- Housing of a spring balancer that swings behind a robot's shoulder. Zero is where its pivot axis crosses its own axis; z points to the rod.
- Pivots: one 40 mm pin each side, from cheeks at y = ±166 in to ±138. Each runs in a needle bearing, 50 mm outside and 20 wide, with a 50 x 5 mm seal outside it.
- Front cap: face at z = 351, pilot 262 x 6 mm, twelve M10 on a 279 mm circle, the first at 15°.
- Inside: springs 250 mm across, and a 252 mm piston that comes back to z = −120, its rod's end to −139.
- A cradle below leaves a radius of 154 mm.
- Springs push the cap off with 28 kN; the pivots hold the can. It swings from −16° to 19°.
- Dust and splashes; 4,000 a year.

The can is a pot with two trunnion bosses, so I cast it in ductile iron round a single core that leaves through the open front.

Strength hardly matters in the barrel: 28,000 N on π × (141² − 129²) = 10,200 mm² is under 3 MPa. The 12 mm wall suits the casting. The bore of 258 mm stays rough, since the piston clears it by 3 mm. The floor's inside lies at z = −146, 7 mm behind the rod's end.

At the front the wall thickens to a rim 298 mm across. That gives the M10 threads metal on both sides and still clears the cradle by 5 mm.

Each boss ends 2.5 mm from its cheek. Its blind seat is 26 mm deep for bearing and seal, and 8.5 mm of iron remain behind it, so the pivots' grease stays apart from the springs. The seats are cast as pockets and finished by milling, as are rim, pilot, bosses and the middle of the bottom.

The model, in build123d:

```python
"""Balancer can."""

import math
from functools import cache
from typing import NamedTuple
from build123d import *

STOCK = 3  # machining stock on castings
DRAFT = 1.5
SLOPE = math.tan(math.radians(DRAFT))
LEAD = 0.8  # lead-in chamfer of seats and shaft ends
EDGE_BREAK = 0.4
SNUG = 0.015
PITCH = {4: 0.7, 5: 0.8, 6: 1, 8: 1.25, 10: 1.5, 12: 1.75, 16: 2, 20: 2.5}
CLEAR = {4: 4.5, 5: 5.5, 6: 6.6, 8: 9, 10: 11, 12: 13.5, 16: 17.5, 20: 24}
HEAD = {4: 7, 5: 8.5, 6: 10, 8: 13, 10: 16, 12: 18, 16: 24, 20: 30}  # ISO 4762


def along_y(y=0, x=0, z=0, way=1):
    return Plane((x, y, z), x_dir=(0, 0, 1), z_dir=(0, way, 0))


def along_z(z=0, x=0, y=0, way=1):
    return Plane((x, y, z), x_dir=(1, 0, 0), z_dir=(0, 0, way))


def level(plane, z=0, way=1, at=(0, 0)):
    """A plane parallel to another, facing the same way or back."""
    return Plane(plane.from_local_coords((*at, z)), x_dir=plane.x_dir, z_dir=plane.z_dir * way)


def within(plane, inner):
    """A plane that is given in another plane's coordinates."""
    return Plane(plane.location * inner.location)


def polar(r, angle):
    return r * math.cos(math.radians(angle)), r * math.sin(math.radians(angle))


def circle(r, count, start=0):
    return [polar(r, start + 360 * k / count) for k in range(count)]


def sketch(plane, points):
    """A face inside corners (u, v) or (u, v, radius)."""
    turns, edges = [], []
    if sum(a[0] * b[1] - a[1] * b[0] for a, b in zip(points, points[1:] + points[:1])) < 0:
        points = points[::-1]
    for k, point in enumerate(points):
        here = Vector(*point[:2])
        back, on = ((Vector(*p[:2]) - here).normalized() for p in (points[k - 1], points[(k + 1) % len(points)]))
        r, half = point[2] if len(point) > 2 else 0, math.radians(back.get_angle(on)) / 2
        turns.append([here + back * (r / math.tan(half)), here + (back + on).normalized() * (r / math.sin(half) - r), here + on * (r / math.tan(half))] if r else [here])
    for turn, following in zip(turns, turns[1:] + turns[:1]):
        if len(turn) > 1:
            edges.append(Edge.make_three_point_arc(*turn))
        if (following[0] - turn[-1]).length > 1e-5:
            edges.append(Edge.make_line(turn[-1], following[0]))
    return plane * Face(Wire(edges))


def spun(profile, plane=Plane.XY, mode=Mode.ADD):
    """Revolves corners (r, z) or (r, z, radius) about the plane's axis."""
    revolve(sketch(within(plane, Plane.XZ), profile), Axis(plane.origin, plane.z_dir), mode=mode)


def blend(builder, radius):
    """Fillets the seam that the last feature made."""
    fillet(builder.edges(Select.NEW), radius)


def rod_of(profile, plane):
    """The solid that a round cutter of that profile takes away."""
    return Solid.revolve(sketch(within(plane, Plane.XZ), profile), 360, Axis(plane.origin, plane.z_dir))


class Seat(NamedTuple):
    """A milled round seat, face or groove. The plane lies at its mouth and looks out of the metal."""
    at: Plane
    d: float
    depth: float
    cored: float = 0  # open already inside this diameter
    lead: float = 0
    island: float = 0  # left standing inside this diameter

    def solids(self):
        r, inner = self.d / 2, self.island / 2
        mouth = [(r, -self.lead), (r + self.lead, 0)] if self.lead else [(r, 0)]
        return [rod_of([(inner, 0), (inner, -self.depth), (r, -self.depth), *mouth], self.at)]

    def as_cast(self):
        """The drafted pocket that the pattern leaves for a blind seat in a heavy place."""
        r, floor = self.d / 2 - STOCK, STOCK - self.depth
        return rod_of([(0, floor), (r, floor, 3), (r + SLOPE * (2 * STOCK - floor), 2 * STOCK), (0, 2 * STOCK)], self.at)

    def from_pocket(self):
        """The two cuts that finish that pocket: down its wall, and across its floor."""
        return [self._replace(depth=self.depth - STOCK, cored=self.d - 2 * STOCK), Seat(level(self.at, STOCK - self.depth), self.d, STOCK)]


class Drill(NamedTuple):
    """Holes of one kind: "drill", "flat" (counterbore), "ream" or "tap" (thread deep, at the major diameter)."""
    at: Plane
    spots: list
    d: float
    depth: float
    kind: str = "drill"
    thread: float = 0
    pitch: float = 0
    lead: float = 0  # the mouth's chamfer

    @property
    def core(self):
        return round(self.d - self.pitch, 2)

    def mouths(self):
        return [level(self.at, at=spot) for spot in self.spots]

    def solids(self):
        wall = [(self.d / 2, -self.depth)]
        if 0 < self.thread < self.depth:
            wall = [(self.core / 2, -self.depth), (self.core / 2, -self.thread), (self.d / 2, -self.thread)]
        wall += [(self.d / 2, -self.lead), (self.d / 2 + self.lead, 0)] if self.lead else [(self.d / 2, 0)]
        return [rod_of([(0, 0), (0, -self.depth - 0.3 * self.core * (self.kind == "tap" and self.d > 26)), *wall], mouth) for mouth in self.mouths()]

    def broken(self, lead=EDGE_BREAK):
        return self._replace(lead=lead)

    def threads(self):
        return [{"male": False, "d": self.d, "pitch": self.pitch, "from": list(m.origin), "to": list(level(m, -self.thread).origin)} for m in self.mouths()]


def tapped(at, spots, d, thread, depth=0, pitch=0):
    pitch = pitch or PITCH[d]
    return Drill(at, spots, d, depth or thread + 3 * pitch, "tap", thread, pitch)


class Bolts(NamedTuple):
    """A pattern of cap screws, grade 12.9, set with threadlocker. The plane lies under their heads; grip is what they clamp."""
    at: Plane
    spots: list
    d: int
    length: int
    grip: float

    def on(self, plane):
        return self._replace(at=within(plane, self.at))

    def clear(self, depth=0):
        return Drill(self.at, self.spots, CLEAR[self.d], (depth or self.grip) + 0.5)

    def clear_from_behind(self):
        return Drill(level(self.at, -self.grip, -1), [(u, -v) for u, v in self.spots], CLEAR[self.d], self.grip + 0.5)

    def sunk(self, depth):
        return Drill(level(self.at, depth), self.spots, HEAD[self.d] + (1 if self.d < 10 else 2), depth, "flat")

    def tapped(self, thread=0):
        return tapped(level(self.at, -self.grip), self.spots, self.d, thread or self.length - self.grip + 2 * PITCH[self.d])


def faced(at, d, cored=0, rise=STOCK + 3):
    """Takes the stock off a round face."""
    return Seat(level(at, rise), d, rise, cored)


def bore(at, d, depth):
    """A pilot or bearing seat, H7, in a cored hole."""
    return Seat(at, d, depth, d - 2 * STOCK, LEAD)


def machine(cuts):
    if cuts:
        add([solid for cut in cuts for solid in cut.solids()], mode=Mode.SUBTRACT)


NEEDLE_OD = 50
NEEDLE_W = 20
NEEDLE_SEAL_W = 5
PIVOT_GAP = 164  # nominal; the cheeks' cast faces lie 2 further out
CAN_R, CAN_BORE_R, CAN_BACK, CAN_FRONT, CAN_RIM_R = 141, 129, -160, 351, 149
CAP_T, CAP_PILOT_D, CAP_PILOT_L = 14, 262, 6
CAP_FACE = CAN_FRONT + CAP_T
CAN_BOLTS = Bolts(along_z(CAP_FACE), circle(139.5, 12, 15), 10, 30, CAP_T)
CAN_BOSSES = [along_y(way * (PIVOT_GAP - 0.5), way=way) for way in (-1, 1)]
BOSS_DEPTH = NEEDLE_W + NEEDLE_SEAL_W + 1
NEEDLE_SEATS = [Seat(boss, NEEDLE_OD - SNUG, BOSS_DEPTH, lead=LEAD) for boss in CAN_BOSSES]


@cache
def can_outside():
    with BuildPart() as can:
        spun([(0, CAN_BACK), (CAN_R, CAN_BACK + 8, 36), (CAN_R, CAN_FRONT - 55, 30), (CAN_RIM_R, CAN_FRONT - 35, 10), (CAN_RIM_R, CAN_FRONT + STOCK), (0, CAN_FRONT + STOCK + 4)])
        for boss in CAN_BOSSES:
            spun([(0, -40), (58, -40), (38, -8, 8), (37, STOCK), (0, STOCK)], boss)
            blend(can, 10)
        add([seat.as_cast() for seat in NEEDLE_SEATS], mode=Mode.SUBTRACT)
    return can.part


@cache
def can_room():
    with BuildPart() as room:
        spun([(0, CAN_BACK + 14), (CAN_BORE_R, CAN_BACK + 20, 24), (CAN_BORE_R, CAN_FRONT + 60), (0, CAN_FRONT + 64)])
    return room.part


CAN_CUTS = [faced(along_z(CAN_BACK + STOCK, way=-1), 110, rise=STOCK + 1), faced(along_z(CAN_FRONT), 2 * CAN_RIM_R + 6, 2 * CAN_BORE_R - 6), CAN_BOLTS.tapped(),
            bore(along_z(CAN_FRONT), CAP_PILOT_D, CAP_PILOT_L + 1),
            *[cut for seat in NEEDLE_SEATS for cut in (faced(seat.at, 82), seat)]]
outside = can_outside()
room = can_room()
cuts = CAN_CUTS

with BuildPart() as part:
    add(outside)
    add(room, mode=Mode.SUBTRACT)
    machine(cuts)

result = part.part
```
